In a robot's forearm a ball bearing, 40 × 62 × 12 mm, must be held on the axis of a motor plate. Depths count inward from the plate's outer face. The 15 mm plate is bored Ø130 to 8 mm and Ø124 from there on. A motor closes the bore, its Ø130 pilot reaching 4 mm in. The bearing belongs at 6.5 to 18.5 mm; a pulley hub of Ø47 touches its inner ring on the far side, and the pulley's rim begins at 21 mm. A Ø28 coupling turns through the middle. Belt pull loads the bearing with about 1 kN across its axis. The bearing goes in last, from the motor's side, and 1,000 sets are built each year.

The bearing is smaller than the hole and reaches deeper than the plate, so a stepped ring bridges the two. It is turned from C45. Its pilot and its bearing seat are cut in one chucking, because any runout between them would shift the shaft.

The Ø129.5 flange lies on the step in the plate's bore, and the motor's pilot stands 0.05 mm behind it. The motor thus keeps the cup in, and no screws are needed. The Ø123.9 pilot centres it with 0.1 mm of play.

The Ø62 seat is the full 12 mm long, with a shoulder bored Ø54 that leaves 13 mm around the coupling. A Ø76 nose carries the seat 3.5 mm beyond the plate with a 7 mm wall, and ends 2.5 mm short of the pulley's rim.

The model, in FreeCAD:

```python
"""Bearing cup. z runs inward along the bearing's axis, and the plate's outer face lies at z = -145."""

import FreeCAD as App
import Part
from FreeCAD import Vector

LEAD_IN = 0.8
SPIGOT_PLAY = 0.1
WRIST_MOTOR_PILOT = 130  # IEC 60072 flange FF165
PILOT_HIGH = 4
ARM_REAR = -130
PLATE_T = 15
B6908 = (40, 62, 12)
A5_TUBE = (40, 5, -138.5, 697.5)


def turned(profile):
    """Revolves a profile (radius, height) about the z axis."""
    points = [Vector(r, 0, z) for r, z in profile]
    face = Part.Face(Part.makePolygon(points + points[:1]))
    return face.revolve(Vector(0, 0, 0), Vector(0, 0, 1), 360)


def stepped(start, steps, edge):
    """The outline (radius, z) of stepped diameters with their corners broken; edge is negative in a bore."""
    points, z, lead = [], start, abs(edge)
    for k, (d, end) in enumerate(steps):
        first = k == 0 or (d - steps[k - 1][0]) * edge > 2 * lead ** 2
        last = k == len(steps) - 1 or (d - steps[k + 1][0]) * edge > 2 * lead ** 2
        points += [(d / 2 - edge, z), (d / 2, z + lead)] if first else [(d / 2, z)]
        points += [(d / 2, end - lead), (d / 2 - edge, end)] if last else [(d / 2, end)]
        z = end
    return points


def lathe(start, outside, inside):
    return turned(stepped(start, outside, LEAD_IN) + stepped(start, inside, -0.5)[::-1])


CUP_D = 124
CUP_FLANGE = 8
CUP_FROM = ARM_REAR - PLATE_T + PILOT_HIGH

cup = lathe(
    CUP_FROM + 0.05,
    [(WRIST_MOTOR_PILOT - 0.5, ARM_REAR - PLATE_T + CUP_FLANGE),
     (CUP_D - SPIGOT_PLAY, ARM_REAR),
     (76, A5_TUBE[2] + B6908[2])],
    [(54, A5_TUBE[2]), (B6908[1], A5_TUBE[2] + B6908[2])],
)

result = cup
Part.show(result)
```
